Each of the six servo motors in a welding robot has an angle-sensor board on its rear face, and this cap protects it from dust and splashes. The board is 40 mm across and 1.6 mm thick. An O-ring of 2 mm cord lies round it on the same face and is to be squeezed to 1.6 mm. Two M2.5 screws on a 33 mm circle pass through the board into the motor. A lead socket with an M10 × 0.75 thread, 5 mm long, sits in the middle of the cap; its nut is 13 mm across flats and 2.5 mm high, and a flat pigtail needs about 5 mm below it. A power socket beside the cap limits it to 46 mm diameter. 3,000 are needed a year.

At 3,000 a year a small mould pays, and polycarbonate is tough enough to carry the socket and its nut.

The cap is 44 mm across and 12 mm high with 2 mm walls. Its rim therefore covers the ring from 40 to 44 mm where the O-ring lies. Two columns, 8.5 mm across, stand on the board round the screws. They clamp the board, and because they end level with the rim they also set the O-ring's squeeze to the board's thickness.

The screw heads sit in wells with a floor of 2.5 mm, so short screws do. The wells are open to splashes, and their 2.9 mm holes lie inside the O-ring, so water would creep under dry heads to the board. Each head is therefore bedded in neutral-cure silicone when the cap is fitted. It is of the alkoxy type, which harms neither polycarbonate nor copper, and it is laid afresh whenever the cap has been off. Inside, the height is 10 mm. The socket's thread takes 3 mm of it, just past the nut, and leaves 7 mm for the pigtail. The socket's hole is 10.2 mm. The outside has 1.5° of draft and the wells 0.75°, so the cap leaves a mould that simply opens.

The part in OpenSCAD (millimetres):

```openscad
// Encoder cap.

$fn = 180;

DRAFT = 1.5;
WELL_DRAFT = 0.75;
NIP = 0.2;
SCREW_CLEARANCE = 2.9;  // M2.5
SCREW_HEAD = 4.5;
BOARD_SCREWS = 33;
CAP_D = 44;
CAP_HEIGHT = 12;
CAP_WALL = 2;
SIGNAL_PLUG = 10;

WELL = SCREW_HEAD + 1;
WELL_WALL = 1.5;
SEAT = 2.5;
eps = 0.01;

module at_board_holes() {
    for (y = [-1, 1] * BOARD_SCREWS / 2)
        translate([0, y, 0]) children();
}

// Widens towards the top by the draft of the wells.
module well(d) {
    height = CAP_HEIGHT + 1;
    cylinder(r1 = d / 2, r2 = d / 2 + height * tan(WELL_DRAFT), h = height);
}

// A drafted body with a rounded top edge; below extends its foot under z = 0.
module dome(wall, below = 0) {
    r = CAP_D / 2 - wall;
    height = CAP_HEIGHT - wall;
    fillet = 3 - wall;
    steps = 24;
    x = r - (height - fillet) * tan(DRAFT) - fillet / cos(DRAFT);

    rotate_extrude()
        polygon([
            [0, -below],
            [r + below * tan(DRAFT), -below],
            for (i = [0 : steps])
                let (a = DRAFT + (90 - DRAFT) * i / steps)
                    [x + fillet * cos(a), height - fillet + fillet * sin(a)],
            [0, height]
        ]);
}

// Its screw holes lie inside the O-ring, so the heads are bedded in silicone.
module encoder_cap() {
    difference() {
        union() {
            difference() {
                dome(0);
                dome(CAP_WALL, eps);
            }
            intersection() {
                dome(0);
                at_board_holes() well(WELL + 2 * WELL_WALL);
            }
        }

        at_board_holes() {
            translate([0, 0, SEAT]) well(WELL);
            translate([0, 0, -eps])
                cylinder(d = SCREW_CLEARANCE, h = SEAT + 2 * eps);
        }

        translate([0, 0, CAP_HEIGHT - CAP_WALL - eps])
            cylinder(d = SIGNAL_PLUG + NIP, h = CAP_WALL + 2 * eps);
    }
}

encoder_cap();
```
